Five status lamps have to be seen from straight ahead, but the only free spot is a slanted flank of the vehicle's nose, turned 56 degrees from the front face. Please design what holds them. One per vehicle, ten a year.

The lamps come as a sealed bar, 13 x 68 x 4 mm, with a lead at its back. Datum is a point on the flank, x rearward along it, y up. The 5 mm wall has a 10 mm hole for the lead at x -6, y 0, and 3.4 mm holes at x -2, y ±27, reached from inside with 2.9 x 13 tapping screws. A rubber seal, 0.8 mm when squeezed, lies between. Guard tubes pass in front at y -55 and 59, so keep between them. Sun, rain and hose spray; no load but knocks.

The shape is a wedge with a slanting cable duct and a pocket at an angle. At ten a year that suits laser-sintered PA12, which needs no tool and no draft; paint keeps sun and dirt off it.

A 3 mm base of 54 x 92 mm covers the seal. On it stands a wedge 76 mm tall, whose 19 mm wide face is turned back by the flank's 56 degrees, so that the lamps look straight ahead. The whole stands 19 mm off the seal and fits between the guard tubes.

The bar is glued into a pocket 0.2 mm larger all round and 3 mm deep, so it stands 1 mm proud. A 7 mm duct from the pocket meets an 8 mm one from the wall. The screws cut their own thread in 2.3 mm holes, 9 mm deep, behind the lamps' pocket. A fine groove runs round the wedge's foot, and two nicks mark its back.

The part in CadQuery (millimetres):

```python
"""Indicator housing. Its wedge turns the five lamps from the slanted facet to the front."""

import math
import cadquery as cq

NOSE_X, NOSE_FLAT, NOSE_KNEE, NOSE_Y = 199, 124, -808, -920
FACET_ANGLE = math.degrees(math.atan2(NOSE_KNEE - NOSE_Y, NOSE_X - NOSE_FLAT))
BEZEL_H = 92
INDICATOR_W = 54
INDICATOR_T = 3
WEDGE_FROM = -19
WEDGE_FACE = 19
WEDGE_H = 76
INDICATOR_SCREWS = [(-2, 27), (-2, -27)]
INDICATOR_LEAD = (-6, 0)


def sin(degrees):
    return math.sin(math.radians(degrees))


def cos(degrees):
    return math.cos(math.radians(degrees))


WEDGE_RUN = WEDGE_FACE / cos(FACET_ANGLE)
WEDGE_TIP = (WEDGE_FROM + WEDGE_FACE * cos(FACET_ANGLE), INDICATOR_T + WEDGE_FACE * sin(FACET_ANGLE))
LAMP_FACE = cq.Plane(
    origin=((WEDGE_TIP[0] + WEDGE_FROM) / 2, 0, (WEDGE_TIP[1] + INDICATOR_T) / 2),
    xDir=(cos(FACET_ANGLE), 0, sin(FACET_ANGLE)),
    normal=(-sin(FACET_ANGLE), 0, cos(FACET_ANGLE)),
)
WEDGE_BACK = cq.Plane(
    origin=(WEDGE_TIP[0], 0, WEDGE_TIP[1]),
    xDir=(sin(FACET_ANGLE), 0, -cos(FACET_ANGLE)),
    normal=(cos(FACET_ANGLE), 0, sin(FACET_ANGLE)),
)
LED_BAR, WEDGE_SEAM, WEDGE_NICKS = (13, 68, 4), 1, (10, 20)

middle = (WEDGE_FROM + WEDGE_RUN / 2, 0)

seam = (
    cq.Workplane("XY", origin=(*middle, INDICATOR_T))
    .rect(WEDGE_RUN + 2 * WEDGE_SEAM, WEDGE_H + 2 * WEDGE_SEAM)
    .extrude(-WEDGE_SEAM / 2)
    .edges("|Z")
    .fillet(1)
    .cut(
        cq.Workplane("XY", origin=(*middle, INDICATOR_T))
        .rect(WEDGE_RUN, WEDGE_H)
        .extrude(-WEDGE_SEAM / 2)
    )
)

wedge = (
    cq.Workplane("XZ")
    .polyline([(WEDGE_FROM, INDICATOR_T), (WEDGE_FROM + WEDGE_RUN, INDICATOR_T), WEDGE_TIP])
    .close()
    .extrude(WEDGE_H / 2, both=True)
)

led_pocket = cq.Sketch().rect(LED_BAR[0] + 0.4, LED_BAR[1] + 0.4).vertices().fillet(2)

housing = (
    cq.Workplane("XY")
    .rect(INDICATOR_W, BEZEL_H)
    .extrude(INDICATOR_T)
    .edges("|Z")
    .fillet(6)
    .cut(seam)
    .union(wedge)
    .copyWorkplane(cq.Workplane(WEDGE_BACK))
    .pushPoints([(along, WEDGE_H / 2) for along in WEDGE_NICKS])
    .rect(4, 4)
    .cutBlind(-1)
    .copyWorkplane(cq.Workplane(LAMP_FACE))
    .placeSketch(led_pocket)
    .cutBlind(-(LED_BAR[2] - 1))
    .copyWorkplane(cq.Workplane("XY"))
    .pushPoints([INDICATOR_LEAD])
    .circle(8 / 2)
    .cutBlind(9)
    .copyWorkplane(cq.Workplane(LAMP_FACE))
    .circle(7 / 2)
    .cutBlind(-9)
    .copyWorkplane(cq.Workplane("XY"))
    .pushPoints(INDICATOR_SCREWS)
    .circle(2.3 / 2)
    .cutBlind(9)
)

result = housing
```
